This cross plate closes the neck end of a headrest's sliding frame and anchors its traction drive. Heights are from the neck hinge's axis, widths from the middle. Two 8 mm side members pass through it at ±106 mm, from about 32 mm below, where their lower edges slope, to 5 mm above; two 16 mm guide rods end on it at ±125 mm, 30 mm up, with 12 mm spigots tapped M8; two 20 × 20 mm tubes butt against it at ±173 mm, 4 mm down. The drive's load cell is held by an M10 screw in the middle, 16 mm up, and pulls or pushes with 300 N. A sheet cover lies on top, 41 mm up, on two M4 screws at ±42 mm. Each rod may lift with 0.3 kN.

Everything in the sliding frame is located from this plate, so I cut all its through openings in one laser pass from 8 mm S235. Only the rod seats are left for reaming after welding, when the plate has stopped moving.

The slots for the side members are open at the bottom and 8.6 mm wide. The plate drops over the members until the slots' ends rest on them, which sets its height for welding.

The rods' shoulders bear on the plate round 12 mm holes, and screws from behind draw them tight. A full 16 mm hole would leave only 3 mm above the rod, against 5 mm now.

Low ears reach out to ±181 mm for the tubes. Above them the plate narrows to ±150 mm, and to ±142 mm at its top. An 11 mm hole takes the load cell's screw, and the cover's M4 threads go 12 mm down into the top edge.

The part in CadQuery (millimetres):

```python
"""Head rear plate."""

import cadquery as cq

HEAD_TOP = 779
NECK_Z = 650
BOARD_T = 12
THIN_FOAM_T = 63
SKIN = 1
HEAD_SEAT = HEAD_TOP - SKIN - THIN_FOAM_T - BOARD_T
PLATE = 8
CLEAR = {3: 3.4, 4: 4.5, 5: 5.5, 6: 6.6, 8: 9, 10: 11, 12: 13.5}  # clearance holes, ISO 273
SLOT_PLAY = 0.6
CELL_THREAD = 10
HEAD_CHEEK_Y, HEAD_CHEEK_Z, NECK_R = 106, (612, 655), 24
HEAD_PLATE_Y = (150, 181)
HEAD_PLATE_TOP = 691
HEAD_COVER_SCREWS_Y = 42
HEAD_BLOCK = dict(shaft=16, h=19, w=50, length=44, t=38.5, wing=32.5, holes=(34, 36), thread=5)  # SC16UU
HEAD_DECK_T = 4
HEAD_ROD_Y = 125
HEAD_ROD_Z = HEAD_SEAT - HEAD_DECK_T - HEAD_BLOCK["h"]
ROD_SPIGOT = 12
HEAD_PULL_Z = 666
HEAD_RAIL_Z = 646
SIDES = (-1, 1)  # near, far


def both_sides(*half):
    """The corners of one half, then their mirror images about x = 0."""
    return [*half, *[(-c[0], *c[1:]) for c in reversed(half)]]


(y0, y1), low, top = HEAD_PLATE_Y, HEAD_CHEEK_Z[0] - NECK_Z, HEAD_PLATE_TOP - NECK_Z
rail = HEAD_RAIL_Z - NECK_Z
corners = both_sides((HEAD_CHEEK_Y + 14, low, 8), (y1, rail - 14, 4), (y1, rail + 9, 3), (y0, rail + 9, 3), (y0 - 8, top, 6))

plate = cq.Workplane("YZ").polyline([c[:2] for c in corners]).close().extrude(PLATE / 2, both=True)
for y, z, radius in corners:
    plate = plate.edges("|X").edges(cq.selectors.NearestToPointSelector((0, y, z))).fillet(radius)

rod_seats = (
    cq.Workplane("YZ")
    .pushPoints([(s * HEAD_ROD_Y, HEAD_ROD_Z - NECK_Z) for s in SIDES])
    .circle(ROD_SPIGOT / 2)
    .extrude(PLATE, both=True)
)
cheek_slots = (
    cq.Workplane("YZ")
    .pushPoints([(s * HEAD_CHEEK_Y, HEAD_CHEEK_Z[1] - NECK_Z - NECK_R) for s in SIDES])
    .rect(PLATE + SLOT_PLAY, 2 * NECK_R)
    .extrude(PLATE, both=True)
)
pull_hole = (
    cq.Workplane("YZ")
    .center(0, HEAD_PULL_Z - NECK_Z)
    .circle(CLEAR[CELL_THREAD] / 2)
    .extrude(PLATE, both=True)
)
cover_screws = (
    cq.Workplane("XY", origin=(0, 0, top))
    .pushPoints([(0, s * HEAD_COVER_SCREWS_Y) for s in SIDES])
    .circle(4 / 2)  # M4
    .extrude(-12)
)

result = plate.cut(rod_seats).cut(cheek_slots).cut(pull_hole).cut(cover_screws)
```
